A robot arm stands on a steel column inside a sheet-metal cabinet. This part ends the column and takes the arm's bolted base plate.

Datum: the column's axis.

- Below: square tube 160 × 160 × 8 mm, outer corner radius 16, welded on.
- Above: a 20 mm base plate, held by four M12 × 35 screws at ±72 mm both ways, each with a 2.5 mm washer.
- Around: a roof opening 183 mm square with 9.5 mm corners. Its seal bridges an even gap of 1.5 mm.
- Load: up to 1,440 N m of bending in any direction and 1,440 N m of twist, when the arm's brakes close at speed.
- The screws must go in from above; the column's inside is out of reach.
- Dry hall, indoors.
- 200 a year.

The roof opening less the seal's gap gives a 180 mm square with 8 mm corners. I cut it from 25 mm S235, which welds readily to the tube.

The thickness comes from the threads. The screws reach 35 − 20 − 2.5 = 12.5 mm into the plate, and each hole is threaded 15.5 mm deep. With the tap's run-out and the drill's point it ends just under 24 mm down. The holes stay blind because they stand over the tube's corners, where a through hole would run into wall and weld.

Bending across the diagonal puts about 1,440 / (2 × 0.102) = 7.1 kN on one screw, which is light for M12. The holes are drilled in a jig after welding, since the weld's heat would shift them. An 80 mm hole in the middle takes out about 1 kg.

The model, in CadQuery:

```python
"""Column head."""

import cadquery as cq

PITCH = 1.75
ARM_BOLT = 72
COLUMN_HEAD = 180
COLUMN_HEAD_T = 25
COLUMN_HEAD_CORNER = 8


def corners(half_x, half_y, z=0):
    return [(sx * half_x, sy * half_y, z) for sx in (-1, 1) for sy in (-1, 1)]


def tapped(d, core, depth):
    """A blind tapped hole, down from z = 0. It has its thread's diameter; the drill goes three pitches deeper."""
    drilled = depth + 3 * PITCH
    tip = drilled + 0.3 * core
    return (
        cq.Workplane("XZ")
        .polyline([
            (0, 1),
            (d / 2, 1),
            (d / 2, -depth),
            (core / 2, -depth),
            (core / 2, -drilled),
            (0, -tip),
        ])
        .close()
        .revolve(360, (0, 0, 0), (0, 1, 0))
    )


piece = (
    cq.Workplane("XY")
    .box(COLUMN_HEAD, COLUMN_HEAD, COLUMN_HEAD_T, centered=(True, True, False))
    .edges("|Z")
    .fillet(COLUMN_HEAD_CORNER)
    .faces(">Z")
    .workplane(origin=(0, 0, COLUMN_HEAD_T))
    .hole(80)
)

bore = tapped(12, 12 - PITCH, 15.5)
for at in corners(ARM_BOLT, ARM_BOLT, COLUMN_HEAD_T):
    piece = piece.cut(bore.translate(at))

result = piece
```
